A 24 V control board on an open robot deck needs a cover against fingers and dropped screws, 500 times a year. With the origin on the deck, at the middle of its left edge, and y inboard, the board is 180 mm long, spans y 26 to 82 and has its top face 6.6 mm up; its sockets open inboard along the y 82 edge, where leads must stay pluggable. The deck is 6 mm thick and has 3.4 mm holes at (±97,10) and (±97,60), reached only from below, and a control panel hangs 38 mm above the deck. The room is dry, but a fault on the board must not set the cover alight.

The sockets decide the shape: a shallow box, open below and at the back, 210 mm long, 83 mm deep and 20 mm high. With 2 mm walls it keeps 11.4 mm free above the board and lies 18 mm under the panel.

Because of the fire risk I mould it in ABS of grade V0. Walls lean by 0.6°, and the back edge by 3°, so the core shuts off against the cavity there and the open side needs no slide.

Screws come from below, so four 6.5 mm bosses hang from the ceiling down to the deck, 3.75 mm clear of the board's ends. Each is tied to the end wall by a 1.5 mm rib. Their holes are 3.4 mm wide at the deck. Past a step 8 mm up they narrow with the draft from 2.43 to 2.22 mm, and there a 2.9 x 22 mm tapping screw bites. That step keeps the long core pins stiff.

The screw sets the hole's width and depth. A 2.9 mm screw wants about 2.4 mm in ABS, so the narrow hole starts from 2.6 mm at the deck and is 2.26 mm wide at the screw's tip. Started from 2.4 mm, it would shrink to 2.23 mm at the step and 2.06 mm at the tip, and the bosses might split. And the deck takes 6 mm of the screw: one of 25 mm would reach 19 mm up, 1 mm past the hole's end and into the 2 mm roof. The 22 mm screw ends 16 mm up, 2 mm short of the hole's end. With the step at 8 mm, 8 mm of it bites, point included; a step at 11 mm would leave only 5.

The part in build123d (millimetres):

```python
"""Board hood. A box that is open below, and at the back for the leads."""

import math
from build123d import *

DRAFT = 0.6  # the mouldings' walls and edges lean by it
SHUT_OFF, INSIDE_R = math.tan(math.radians(3)), 0.8  # the lean of hidden edges where the moulds' halves slide shut, and the round in their inside corners
CLEAR = {2.5: 2.9, 3: 3.4, 4: 4.5, 6: 6.6}
EDGE = 0.5  # chamfer round the top
HOOD_L, HOOD_W, HOOD_H, HOOD_T, HOOD_PAD = 210, 83, 20, 2, (6, 5, 0.6)  # cover of the control board, and the pads on its lower front corners
HOOD_BOSS_D, HOOD_RIB, HOOD_PILOT, HOOD_STEP, HOOD_SCREW_X, HOOD_SCREW_Y = 6.5, 1.5, 2.6, 8, 97, (10, 60)  # it is screwed from under the deck, with 2.9 x 22 tapping screws
ABOVE = (0, 0, 1)
HOOD_HOLES = [(side * HOOD_SCREW_X, y) for side in (-1, 1) for y in HOOD_SCREW_Y]


def window(u0, u1, v0, v1, radius=0, mode=Mode.ADD):
    """A rectangle between its edges."""
    with Locations(((u0 + u1) / 2, (v0 + v1) / 2)):
        if radius:
            RectangleRounded(abs(u1 - u0), abs(v1 - v0), radius, mode=mode)
        else:
            Rectangle(abs(u1 - u0), abs(v1 - v0), mode=mode)


def drafted(sketch, amount, mode=Mode.ADD):
    """Extrudes the sketch from its plane, either way, with sides that lean in by the draft."""
    with BuildPart() as prism:
        extrude(sketch.sketch_local, amount=abs(amount), dir=ABOVE, taper=DRAFT)
        if amount < 0:
            mirror(about=Plane.XY, mode=Mode.REPLACE)
    add(sketch.workplanes[0].location * prism.part, mode=mode)


def behind_the_hood():
    with BuildPart() as room:
        with BuildSketch(Plane.YZ):
            Polygon((HOOD_W, 0), (2 * HOOD_W, 0), (2 * HOOD_W, 2 * HOOD_H), (HOOD_W - 2 * HOOD_H * SHUT_OFF, 2 * HOOD_H), align=None)
        extrude(amount=HOOD_L, both=True)
    return room.part


(pad_w, pad_h, pad_t), inside = HOOD_PAD, HOOD_H - HOOD_T
with BuildPart() as hood:
    with BuildSketch():
        window(-HOOD_L / 2, HOOD_L / 2, 0, HOOD_W + 2, 1)
    extrude(amount=HOOD_H, taper=DRAFT)
    chamfer(hood.edges().group_by(Axis.Z)[-1], EDGE)
    with BuildSketch():
        for side in (-1, 1):
            window(side * (HOOD_L / 2 - 1 - pad_w), side * (HOOD_L / 2 - 1), -pad_t, 1)
    extrude(amount=pad_h, taper=DRAFT)
    with BuildPart(mode=Mode.SUBTRACT) as hollow:
        with BuildSketch():
            window(HOOD_T - HOOD_L / 2, HOOD_L / 2 - HOOD_T, HOOD_T, 2 * HOOD_W, 2 * INSIDE_R)
        extrude(amount=inside, taper=DRAFT)
        fillet(hollow.edges().group_by(Axis.Z)[-1], INSIDE_R)
    add(behind_the_hood(), mode=Mode.SUBTRACT)
    with BuildSketch(Plane.XY.offset(inside), mode=Mode.PRIVATE) as bosses:
        with Locations(*HOOD_HOLES):
            Circle(HOOD_BOSS_D / 2)
    drafted(bosses, -inside)
    with BuildSketch(Plane.XY.offset(inside), mode=Mode.PRIVATE) as ribs:  # they tie the bosses to the walls
        for x, y in HOOD_HOLES:
            window(x, math.copysign(HOOD_L - HOOD_T, x) / 2, y - HOOD_RIB / 2, y + HOOD_RIB / 2)
    drafted(ribs, -inside)
    with BuildSketch():
        with Locations(*HOOD_HOLES):
            Circle(HOOD_PILOT / 2)
    extrude(amount=inside, taper=DRAFT, mode=Mode.SUBTRACT)
    with BuildSketch():  # the step keeps the core pins stiff
        with Locations(*HOOD_HOLES):
            Circle(CLEAR[3] / 2)
    extrude(amount=HOOD_STEP, taper=DRAFT, mode=Mode.SUBTRACT)

result = hood.part
```
